The forked wrist of a robot arm, sizes in mm. Origin: where the tilt axis (y) crosses the arm's axis (x forward).

- Arm tube at x = −240: 150 flange, 114 spigot 4 long, eight M8 and one 8 dowel on a 132 circle.
- Between the cheeks, a head 72 wide tilts −125° to +120°. From 88 out it is round, up to 125 across.
- Left: a reducer with 113 body and 133 flange seated at y = 58, sixteen M5 on 123. Right: an 85 bearing and an 80 seal.
- Each cheek: three spur gears, 70 to 94.5 from the middle, at x = 0, −82.5 and −165, tips 63, 108 and 63. The middle one needs a 16 pin; a 66 bearing cartridge, held by four M5 on a 77 circle, links the rear one to bevel gears inside.
- On top, at x = 0 and y = −50: a 6 seat, 10 deep, for a pin of the calibration gauge.

Everything runs in oil. Peak torque: 500 N m about either axis. Keep it light. 1,500 a year.

Mass this far out is expensive, and the shape is full of rooms, so I choose sand-cast A356. One core forms the bevel gear room, 70 mm wide and 94 mm high, which opens toward the arm tube. Bores, gear pockets and joint faces are machined from five sides.

The fork is 76 mm wide, 2 mm clear of the head on each side. At both ends of the tilt a round scoop of 66 mm radius is taken out of the body, 3.5 mm more than the head's largest radius.

Each cheek is 57 mm thick. Its outer 26 mm is the gear pocket, open to the side so that the gears go in from outside and a cover shuts them in at y = ±95. The inner part carries the reducer or the bearing and seal, and the cartridge.

The back is rounded to 78 mm radius to meet the tube's flange. Oil plugs sit in recesses above and below, out of harm's way.

CAD program (build123d, mm):

```python
"""Wrist housing."""

from collections import namedtuple
from functools import cache
from math import cos, hypot, radians, sin, tan
from build123d import *

X, Y, Z = Vector(1, 0, 0), Vector(0, 1, 0), Vector(0, 0, 1)
Holes = namedtuple("Holes", "at into d depth kind fine", defaults=["drill", None])  # kind: drill, tap, ream, sink, spot (with the drill's point) or gauge (the same, reamed); fine: a fine thread's pitch
Gear = namedtuple("Gear", "module teeth start width")
Bearing = namedtuple("Bearing", "bore outside width")
Reducer = namedtuple("Reducer", "flange flange_t body body_length nose nose_length out face pilot pcd screw angles out_pcd out_screw")


def polar(radius, angle, about=(0, 0)):
    return about[0] + radius * cos(radians(angle)), about[1] + radius * sin(radians(angle))


def spaced(count, first=0):
    return [first + 360 * k / count for k in range(count)]


def ring(pcd, angles, about=(0, 0)):
    return [polar(pcd / 2, angle, about) for angle in angles]


def at_x(x, spots):
    return [Vector(x, y, z) for y, z in spots]


def at_y(y, spots):
    return [Vector(x, y, z) for x, z in spots]


def at_z(z, spots):
    return [Vector(x, y, z) for x, y in spots]


def centres(a, b):
    return a.module * (a.teeth + b.teeth) / 2


def pitch_of(holes):
    return holes.fine or PITCH[holes.d]


UPPER_ARM = 960
RANGES = ((-180, 180), (-90, 150), (-180, 75), (-400, 400), (-125, 120), (-400, 400))
PITCH = {3: 0.5, 4: 0.7, 5: 0.8, 6: 1, 8: 1.25, 10: 1.5, 12: 1.75, 16: 2}
K5 = 0.01
LEAD_IN = 0.5
DRAFT = 2
FINE = 1.5
SPIGOT_REBATE = (2.8, 1.5)
SLOPE, DRILL_POINT = tan(radians(DRAFT)), 0.3
TILT_BEARING, TILT_SEAL = Bearing(65, 85, 10), Bearing(65, 80, 8)
REDUCER_5 = Reducer(133, 10, 113, 19, 110, 14, 94, 24, 94, 123, 5, spaced(16, 11.25), 72, 8)
SPIGOT = 5
TUBE_END = 720
TUBE_PILOT = (114, 4)
WRIST_SCREWS = ring(132, spaced(8, 22.5))
WRIST_DOWEL = ring(132, [180])
WRIST_BACK, CHEEK, FORK_GAP, FORK_DEPTH = TUBE_END - UPPER_ARM, 95, 38, -103
WRIST_ROWS = [(40, 83, WRIST_BACK, 77, 10), (77, 83, WRIST_BACK, 68, 30), (CHEEK, 80, -220, 56, 42)]
WRIST_NECK, WRIST_RECESS = 78, (-162, 92, 60, 62)  # radius at the back; x, length, width and floor of the recesses above and below
SCOOP, SCOOP_START = 66, 78
COVER_SCREWS = [*ring(147, (0, 50, 100, 260, 310)), *((x, side * z) for x, z in ((-78, 64), (-140, 55), (-203, 38)) for side in (1, -1))]
WRIST_PLUGS, WRIST_PLUG_SEAT = [(-142, 0)], 60
BEVEL_ROOM = (70, 94, -125)
CROSS_PINION, IDLER, CHEEK_WHEEL = Gear(1.5, 40, 0, 9), Gear(1.5, 70, 9, 9), Gear(1.5, 40, 14, 9)
IDLER_X = -centres(IDLER, CHEEK_WHEEL)
CROSS_X = IDLER_X - centres(IDLER, CROSS_PINION)
CHEEK_POCKET = [(0, 0, 67.5), (IDLER_X, 0, 56.5), (CROSS_X, 0, 45.5)]
CHEEK_FLOOR = 69
TILT_BEARING_Y = 47
REDUCER_5_SEAT = 58
CARTRIDGE_BORE = 66
CARTRIDGE_SCREWS = ring(77, spaced(4, 45))


def case_spots(reducer, about=(0, 0)):
    return ring(reducer.pcd, reducer.angles, about)


def gauge_seat(at, into):
    """Each axis has one in either link; they lie in one plane through the axis at its zero, where the two pins of the calibration gauge enter them."""
    return Holes([Vector(at)], into, 6, 10, "gauge")


WRIST_HOLES = dict(
    tube=Holes(at_x(WRIST_BACK, WRIST_SCREWS), X, 8, 18, "tap"),
    dowel=Holes(at_x(WRIST_BACK, WRIST_DOWEL), X, 8, 13, "ream"),
    reducer=Holes(at_y(REDUCER_5_SEAT, case_spots(REDUCER_5)), -Y, 5, 12, "tap"),
    gauge=gauge_seat((0, -50, WRIST_ROWS[0][1]), -Z),
    **{f"{name}_seat": Holes(at_z(side * WRIST_RECESS[3], WRIST_PLUGS), Z * -side, 24, WRIST_RECESS[3] - WRIST_PLUG_SEAT, "sink") for name, side in (("filler", 1), ("drain", -1))},
    **{name: Holes(at_z(side * WRIST_PLUG_SEAT, WRIST_PLUGS), Z * -side, 12, 14, "tap", FINE) for name, side in (("filler", 1), ("drain", -1))},
    **{f"{name}_{part}": Holes(at_y(side * y, spots), Y * -side, *size) for name, side in (("left", 1), ("right", -1)) for part, y, spots, size in (
        ("cover", CHEEK, COVER_SCREWS, (5, 12, "tap")), ("pin", CHEEK_FLOOR, [(IDLER_X, 0)], (16, 22, "ream")),
        ("cartridge", CHEEK_FLOOR, [(CROSS_X + x, z) for x, z in CARTRIDGE_SCREWS], (5, 12, "tap")))})


def plane_x(x, about=(0, 0)):
    """Across X: the sketch's axes are y and z, and it looks forward."""
    return Plane((x, *about), Y, X)


def plane_y(y, about=(0, 0)):
    """Across Y: the sketch's axes are x and z, and it looks to the right."""
    return Plane((about[0], y, about[1]), X, -Y)


def plane_z(z, about=(0, 0)):
    return Plane((*about, z), X, Z)


def outline(corners):
    """A polygon (u, v), rounded where a corner has a radius (u, v, r)."""
    points = [corner[:2] for corner in corners]
    clockwise = sum(a[0] * b[1] - a[1] * b[0] for a, b in zip(points, points[1:] + points[:1])) < 0
    with BuildSketch(mode=Mode.PRIVATE) as sketch:
        Polygon(*(points[::-1] if clockwise else points), align=None)
        for u, v, radius in (corner for corner in corners if len(corner) > 2):
            fillet(sketch.vertices().sort_by_distance((u, v, 0))[0], radius)
    return sketch.sketch.face()


def discs(circles, blend=0):
    """Circles (u, v, r) run together, and blended where they cross."""
    with BuildSketch(mode=Mode.PRIVATE) as sketch:
        for u, v, radius in circles:
            with Locations((u, v)):
                Circle(radius)
        if blend:
            fillet([p for p in sketch.vertices() if sum(abs(hypot(p.X - u, p.Y - v) - r) < 0.001 for u, v, r in circles) > 1], blend)
    return sketch.sketch


def oblong(width, height, radius, about=(0, 0)):
    return outline([(about[0] + a * width / 2, about[1] + b * height / 2, radius) for a, b in ((-1, -1), (1, -1), (1, 1), (-1, 1))])


def spin(corners, way=Z, about=(0, 0, 0), mode=Mode.ADD):
    """Revolves a profile (radius, place along the axis)."""
    across = Z if abs(way.X) == 1 else X
    return revolve(Plane(about, across, across.cross(way)) * outline(corners), Axis(about, way), mode=mode)


def rod(points, way, diameter, length, mode=Mode.ADD):
    with Locations(*(Plane(point, z_dir=way).location for point in points)):
        Cylinder(diameter / 2, length, align=(Align.CENTER, Align.CENTER, Align.MIN), mode=mode)


def seat(point, into, diameter, depth, lead_in=True):
    """A bored seat, with a lead-in unless it is a shallow relief."""
    rod([point], into, diameter, depth, Mode.SUBTRACT)
    if lead_in and depth >= SPIGOT:
        with Locations(Plane(point, z_dir=into).location):
            Cone(diameter / 2 + LEAD_IN, diameter / 2, LEAD_IN, align=(Align.CENTER, Align.CENTER, Align.MIN), mode=Mode.SUBTRACT)


def sealed_seat(point, into, diameter, depth):
    """The rebate for an O-ring, and the spigot's seat below it."""
    width, sunk = SPIGOT_REBATE
    return dict(rebate=(point, into, diameter + 2 * width, sunk), pilot=(Vector(point) + into * sunk, into, diameter, depth - sunk))


def drill(*groups):
    for holes in groups:
        rod(holes.at, holes.into, holes.d, holes.depth, Mode.SUBTRACT)
        if holes.kind in ("tap", "ream"):
            rod(holes.at, holes.into, *pilot_hole(holes), Mode.SUBTRACT)
        if holes.kind in ("spot", "gauge"):
            with Locations(*(Plane(at + holes.into * holes.depth, z_dir=holes.into).location for at in holes.at)):
                Cone(holes.d / 2, 0, DRILL_POINT * holes.d, align=(Align.CENTER, Align.CENTER, Align.MIN), mode=Mode.SUBTRACT)


def pilot_hole(holes):
    """Diameter and depth of what is drilled before a tap or reamer."""
    return (holes.d - pitch_of(holes), holes.depth + 2 * pitch_of(holes)) if holes.kind == "tap" else (holes.d - 0.25, holes.depth + 1)


def cheek_shape(radius, back, half, corner):
    """The wrist from the side: round about the tilt axis, square at the back."""
    with BuildSketch(mode=Mode.PRIVATE) as sketch:
        with BuildLine():
            ThreePointArc((0, -radius), (radius, 0), (0, radius))
            FilletPolyline((0, radius), (back, half), (back, -half), (0, -radius), radius=corner)
        make_face()
    return sketch.sketch.face()


@cache
def wrist_skin():
    rows = [(-y, *rest) for y, *rest in WRIST_ROWS[::-1]] + WRIST_ROWS
    with BuildPart() as part:
        loft([plane_y(y) * cheek_shape(*rest) for y, *rest in rows], ruled=True)
        spin(solid_of([(WRIST_NECK - 1, WRIST_BACK - 1), (WRIST_NECK + 60, WRIST_BACK + 60), (WRIST_NECK + 60, 100)]), X, mode=Mode.INTERSECT)
        x, length, width, floor = WRIST_RECESS
        for side in (-1, 1):
            loft([plane_z(side * (floor + rise)) * oblong(length + rise / 3, width + rise / 3, 10 + rise / 6, (x, 0)) for rise in (0, 24)], ruled=True, mode=Mode.SUBTRACT)
        loft([plane_z(z) * oblong(2 * (abs(z) * SLOPE - FORK_DEPTH), 2 * (FORK_GAP + abs(z) * SLOPE), 12) for z in (-90, 0, 90)], ruled=True, mode=Mode.SUBTRACT)
        for angle in RANGES[4]:
            way = X.rotate(Axis.Y, angle)
            rod([way * SCOOP_START], way, 2 * SCOOP, 120, Mode.SUBTRACT)
    return part.part


@cache
def wrist_room():
    """The room of the two bevel gear sets."""
    with BuildPart() as part:
        extrude(plane_x(BEVEL_ROOM[2]) * oblong(*BEVEL_ROOM[:2], 8), -160)
        fillet(part.faces().sort_by(Axis.X)[-1].edges(), 3)
    return part.part


def cheek_seats(side):
    """From the floor of a cheek's gear pocket inward: reducer 5 on the left, bearing and seal on the right, and a cross shaft's cartridge."""
    left = [(REDUCER_5.body, REDUCER_5_SEAT, FORK_GAP - 1)]
    right = [(TILT_BEARING.outside + K5, CHEEK_FLOOR, TILT_BEARING_Y - 0.5), (TILT_SEAL.outside, TILT_BEARING_Y - 0.5, FORK_GAP - 1)]  # the outer ring floats
    return [*(((0, side * y, 0), Y * -side, diameter, y - end) for diameter, y, end in (left if side > 0 else right)),
            ((CROSS_X, side * CHEEK_FLOOR, 0), Y * -side, CARTRIDGE_BORE, CHEEK_FLOOR - BEVEL_ROOM[0] / 2 + 1)]


WRIST_SEATS = sealed_seat((WRIST_BACK, 0, 0), X, TUBE_PILOT[0], TUBE_PILOT[1] + 1)
REDUCER_5_ROOM = ((0, CHEEK_FLOOR, 0), -Y, 2 * CHEEK_POCKET[0][2], CHEEK_FLOOR - REDUCER_5_SEAT)


def solid_of(corners):
    return [(0, corners[0][1]), *corners, (0, corners[-1][1])]


with BuildPart() as part:
    add(wrist_skin())
    add(wrist_room(), mode=Mode.SUBTRACT)
    for bore in WRIST_SEATS.values():
        seat(*bore)
    for side in (-1, 1):
        extrude(plane_y(side * CHEEK_FLOOR) * discs(CHEEK_POCKET, 10), 30, Y * side, mode=Mode.SUBTRACT)
        for bore in cheek_seats(side):
            seat(*bore)
    seat(*REDUCER_5_ROOM, lead_in=False)
    drill(*WRIST_HOLES.values())

result = part.part
```
